The last shaft of a robot servo turns the robot's link through a pressed-on horn. Its axis is z; the case's front face is z = 0.

- Driving pinion: module 0.8, 12 teeth, 20°, profile shift +0.3, z = −29.5 to −17.5, axis 22.4 mm away.
- A 26.2 mm wheel turns on the pinion's axis, from z = −17.5 upward.
- Ball bearings, 15 × 28 × 7: z = −8 to −1 in front, −37 to −30 behind. The front one goes on by hand; the rear one stays on the shaft.
- The horn seats on the front inner ring and ends at z = 5. An M3 screw holds a cap over it.
- A magnet holder with a 9.96 mm stem, 4 mm long, is bonded into the rear end.
- Load: 25.5 N·m at stall, both ways, with 1.54 kN across the teeth. No play between the horn and the shaft.
- Quantity: 1,000 a year.

Wheel and shaft are one piece, so no joint between them can work loose at 25.5 N·m. It is turned from 16MnCr5, its spline milled and its wheel hobbed, then case-hardened, with both journals ground in one holding.

The pinion and centre distance call for 44 teeth. The wheel is 36.3 mm over its tips and 11 mm wide, from z = −29 to −18, inside the pinion's length. A 17 mm collar joins it to the bearings and passes the neighbouring wheel by 0.8 mm.

The front journal is 14.99 mm to slide, the rear 15.01 to stay tight. Grinding reliefs lie at both shoulders.

For the horn there are eight round flutes, 11.8 mm over the tips and 9.2 at the roots. Torsion there is 16 × 25,500 / (π × 9.2³) = 167 MPa. An end mill cuts them, because the journal close behind leaves a hob no run-out.

The front end has an M3 thread 6 mm deep. The rear has a 10 mm reamed bore, which leaves a 2.5 mm wall under the bearing.

CAD program (FreeCAD, mm):

```python
"""Output shaft."""

import math
import FreeCAD as App
import Part
from FreeCAD import Vector


def polar(radius, angle):
    return Vector(radius * math.cos(math.radians(angle)), radius * math.sin(math.radians(angle)), 0)


PITCH = {2: 0.4, 3: 0.5}
RUN_OUT = 1  # drilled on below a thread or a reamed hole
DRILL_ANGLE = 118
LEAD_IN = 0.3  # chamfer at the mouth of a seat and at the end of a shaft
HOLE_CHAMFER = 0.2
LIGHT_PRESS = 0.01
SLIDING = 0.01
REAMING_STOCK = 0.2
MODULE, WHEEL_TEETH = 0.8, 44
PRESSURE_ANGLE = 20
SHIFT = 0.3  # profile shift: plus on pinions, minus on wheels
THINNING = 0.016  # of each tooth; with the journals' play, the backlash adds up to 0.36 degrees at the horn
WELL_Z = -30
OUTPUT_BEARING = (15, 28, 7, 19.2)  # 6902: bore, outside, width, inner ring's outside; it bears 2.25 kN at rest, and takes 1.1 at stall
JOURNAL_D, SEAT_D, BEARING_W = OUTPUT_BEARING[:3]
FRONT_JOURNAL_D = JOURNAL_D - SLIDING
REAR_JOURNAL_D = JOURNAL_D + LIGHT_PRESS
LIP_T = 1
FRONT_BEARING_Z, REAR_BEARING_Z = -LIP_T - BEARING_W, WELL_Z - BEARING_W
COLLAR_D, COLLAR_R = 17, 0.6
OUTPUT_GEAR_Z, OUTPUT_GEAR_W = -29, 11
RELIEF_W, RELIEF_DEPTH = 0.8, 0.25  # grinding relief at a shoulder
SPLINE_D, SPLINE_ROOT_D, SPLINE_TEETH, SPLINE_Z, SHAFT_END_Z = 11.8, 9.2, 8, -1.7, 4.4
FLUTE_D, FLUTE_END_R = 3.5, 0.38  # round flutes from an end mill, as the journal leaves a hob no run-out
FLUTE_CIRCLE = SPLINE_ROOT_D + FLUTE_D
SPLINE_LEAD = 0.5
SHAFT_THREAD = 6
HOLDER_SEAT_D = 10
HOLDER_SEAT_L = 4.5

ORIGIN, X_AXIS, Z_AXIS = Vector(0, 0, 0), Vector(1, 0, 0), Vector(0, 0, 1)


def turned(points):
    """A round piece about the z axis, from the (radius, z) corners of its half section."""
    corners = [Vector(r, 0, z) for r, z in points]
    section = Part.Face(Part.makePolygon(corners + corners[:1]))
    return section.revolve(ORIGIN, Z_AXIS, 360)


def drill_point(d):
    return d / 2 / math.tan(math.radians(DRILL_ANGLE / 2))


def tapped_hole(d, depth):
    """A blind thread from z = 0 downward, with its drilled run-out and point."""
    core, drilled = (d - PITCH[d]) / 2, depth + RUN_OUT
    return turned([(0, 0), (d / 2 + HOLE_CHAMFER, 0), (d / 2, -HOLE_CHAMFER), (d / 2, -depth), (core, -depth), (core, -drilled), (0, -drilled - drill_point(2 * core))])


def reamed_hole(d, depth):
    """Reamed from z = 0 downward, with its drilled run-out and point."""
    core, drilled = (round(d) - REAMING_STOCK) / 2, depth + RUN_OUT
    return turned([(0, 0), (d / 2 + LEAD_IN, 0), (d / 2, -LEAD_IN), (d / 2, -depth), (core, -depth), (core, -drilled), (0, -drilled - drill_point(2 * core))])


def seat(d, depth, lead=LEAD_IN):
    """A flat-bottomed bore from z = 0 downward, with a lead-in."""
    return turned([(0, 0), (d / 2 + lead, 0), (d / 2, -lead), (d / 2, -depth), (0, -depth)])


def tip_d(module, teeth, shift):
    return module * (teeth + 2 + 2 * shift)


def root_d(module, teeth, shift):
    return module * (teeth - 2.5 + 2 * shift)


def half_tooth(module, teeth, shift, thinning, radius):
    """Half the angle that an involute tooth takes at that radius."""
    pressure = math.radians(PRESSURE_ANGLE)
    roll = math.acos(min(1, module * teeth / 2 * math.cos(pressure) / radius))
    at_pitch = (math.pi / 2 + 2 * shift * math.tan(pressure) - thinning / module) / teeth
    return math.degrees(at_pitch + math.tan(pressure) - pressure - math.tan(roll) + roll)


def toothed(module, teeth, shift, thinning=THINNING):
    """An involute outline with a tooth on +x, between the root and tip circles."""
    inner, outer = root_d(module, teeth, shift) / 2, tip_d(module, teeth, shift) / 2
    start = max(inner, module * teeth / 2 * math.cos(math.radians(PRESSURE_ANGLE)))
    radii = [start + (outer - start) * f for f in (0, 0.12, 0.35, 0.65, 1)]
    flank = [(r, half_tooth(module, teeth, shift, thinning, r)) for r in radii]
    foot, step = flank[0][1], 360 / teeth
    rising = [polar(r, -half) for r, half in flank]
    falling = [polar(r, half) for r, half in reversed(flank)]
    tooth = [
        Part.Arc(*rising[:3]),
        Part.Arc(*rising[2:]),
        Part.Arc(rising[-1], polar(outer, 0), falling[0]),
        Part.Arc(*falling[:3]),
        Part.Arc(*falling[2:])]
    if start > inner:
        tooth = [Part.LineSegment(polar(inner, -foot), rising[0])] + tooth + [Part.LineSegment(falling[-1], polar(inner, foot))]
    tooth = tooth + [Part.Arc(*[polar(inner, turn) for turn in (foot, step / 2, step - foot)])]
    edges = [curve.toShape().rotated(ORIGIN, Z_AXIS, k * step) for k in range(teeth) for curve in tooth]
    return Part.Face(Part.Wire(edges))


def flute():
    """One flute of the shaft's spline from z = 0 downward, with its lead-in and rounded end."""
    depth = SHAFT_END_Z - SPLINE_Z
    room = seat(FLUTE_D, depth, SPLINE_LEAD)
    end = [e for e in room.Edges if isinstance(e.Curve, Part.Circle) and abs(e.CenterOfMass.z + depth) < 1e-6]
    return room.makeFillet(FLUTE_END_R, end)


front, rear, relief, collar, c = FRONT_JOURNAL_D / 2, REAR_JOURNAL_D / 2, JOURNAL_D / 2 - RELIEF_DEPTH, COLLAR_D / 2, LEAD_IN
shaft = turned([
    (0, REAR_BEARING_Z), (rear - c, REAR_BEARING_Z), (rear, REAR_BEARING_Z + c),
    (rear, WELL_Z - RELIEF_W), (relief, WELL_Z - RELIEF_W), (relief, WELL_Z), (collar, WELL_Z),
    (collar, FRONT_BEARING_Z), (relief, FRONT_BEARING_Z), (relief, FRONT_BEARING_Z + RELIEF_W), (front, FRONT_BEARING_Z + RELIEF_W),
    (front, SPLINE_Z - c), (front - c, SPLINE_Z), (SPLINE_D / 2, SPLINE_Z),
    (SPLINE_D / 2, SHAFT_END_Z - SPLINE_LEAD), (SPLINE_D / 2 - SPLINE_LEAD, SHAFT_END_Z), (0, SHAFT_END_Z)])
gear = toothed(MODULE, WHEEL_TEETH, -SHIFT).extrude(Vector(0, 0, OUTPUT_GEAR_W)).translated(Vector(0, 0, OUTPUT_GEAR_Z))
shaft = shaft.fuse(gear).removeSplitter()

# where the gear's two sides meet the collar
corners = [e for e in shaft.Edges
           if isinstance(e.Curve, Part.Circle) and abs(e.Curve.Radius - collar) < 1e-6
           and min(abs(e.Curve.Center.z - z) for z in (OUTPUT_GEAR_Z, OUTPUT_GEAR_Z + OUTPUT_GEAR_W)) < 1e-6]
shaft = shaft.makeFillet(COLLAR_R, corners)

first_flute = flute().translated(Vector(FLUTE_CIRCLE / 2, 0, SHAFT_END_Z))
flutes = [first_flute.rotated(ORIGIN, Z_AXIS, k * 360 / SPLINE_TEETH) for k in range(SPLINE_TEETH)]
thread = tapped_hole(3, SHAFT_THREAD).translated(Vector(0, 0, SHAFT_END_Z))
holder_seat = reamed_hole(HOLDER_SEAT_D, HOLDER_SEAT_L).rotated(ORIGIN, X_AXIS, 180).translated(Vector(0, 0, REAR_BEARING_Z))

result = shaft.cut(flutes + [thread, holder_seat]).removeSplitter()
Part.show(result)
```
